A free-standing display figure of 32 kg needs a base that keeps it upright on floors that can't be drilled; it may be 700 mm across, 20 mm high and 28 kg at most, and 100 are needed a year. Measured from the point below the middle of the figure's shoulders, with x to its left and y to its back, the ankles stand at (-146, -28) and (257, 26), with the feet turned 3° and 6° anticlockwise seen from above; each boot reaches 166 ahead of its ankle and 39 behind, and each foot plate, 10 thick, has M8 threads at (±13.5, 18), (±11, -38) and (±11, -100) from the ankle. The figure's weight acts near the origin, and twelve bonded rubber pads, 30 across and 3 high, go underneath.

The base has to be heavy, low and wide, so it is a plain steel disc, laser-cut from 10 mm plate and powder coated. At 600 across it weighs 22 kg; at the permitted 700 it would weigh 30, over the limit. With the pads it is 13 high.

Its centre lies at (60, -90). Sideways that is close to the middle between the ankles, and both boots stand wholly on the disc: the left heel comes nearest the rim, about 35 inside it.

Twelve holes of 9 take the M8 screws from below. They are drilled and countersunk after cutting, so that the heads lie flush and the disc rests on its pads alone. An M8 × 20 screw passes the 10 mm disc and fills the foot plate's full 10 mm of thread. The outermost hole is about 50 from the rim, which leaves room for the pads on a circle of 568.

The part in CadQuery (millimetres):

```python
"""Base disc, drawn from the middle of its underside; the point below the figure's shoulders lies at x = -60, y = 90."""

import cadquery as cq

DOWN = (0, 0, -1)
SIDES = ("right", "left")
ANKLES = {"right": (-146, -28), "left": (257, 26)}
TOE_OUT = {"right": 3, "left": 6}
DISC_D = 600
DISC_T = 10
DISC_AT = (60, -90)
FOOT_BOLTS = [(sign * x, y) for sign in (-1, 1) for x, y in ((13.5, 18), (11, -38), (11, -100))]  # from the ankle, where the leg's post stands on the foot plate, between the heel pair and the next
CLEAR = {2: 2.4, 2.5: 2.9, 3: 3.4, 4: 4.5, 5: 5.5, 6: 6.6, 8: 9}
SUNK_HEAD = 2.24


def foot_bolts(side):
    """The bolts of one foot, from the middle of the disc."""
    x, y = ANKLES[side]
    foot = cq.Location((x - DISC_AT[0], y - DISC_AT[1], 0), (0, 0, 1), TOE_OUT[side])
    return [(foot * cq.Location((bx, by, 0))).toTuple()[0] for bx, by in FOOT_BOLTS]


DISC_BOLTS = [p for side in SIDES for p in foot_bolts(side)]

# seen from below, y runs the other way
underside = cq.Workplane(cq.Plane(origin=(0, 0, 0), xDir=(1, 0, 0), normal=DOWN))

result = (
    cq.Workplane("XY")
    .circle(DISC_D / 2)
    .extrude(DISC_T)
    .copyWorkplane(underside)
    .pushPoints([(x, -y) for x, y, _ in DISC_BOLTS])
    .cskHole(CLEAR[8], SUNK_HEAD * 8, 90)
)
```
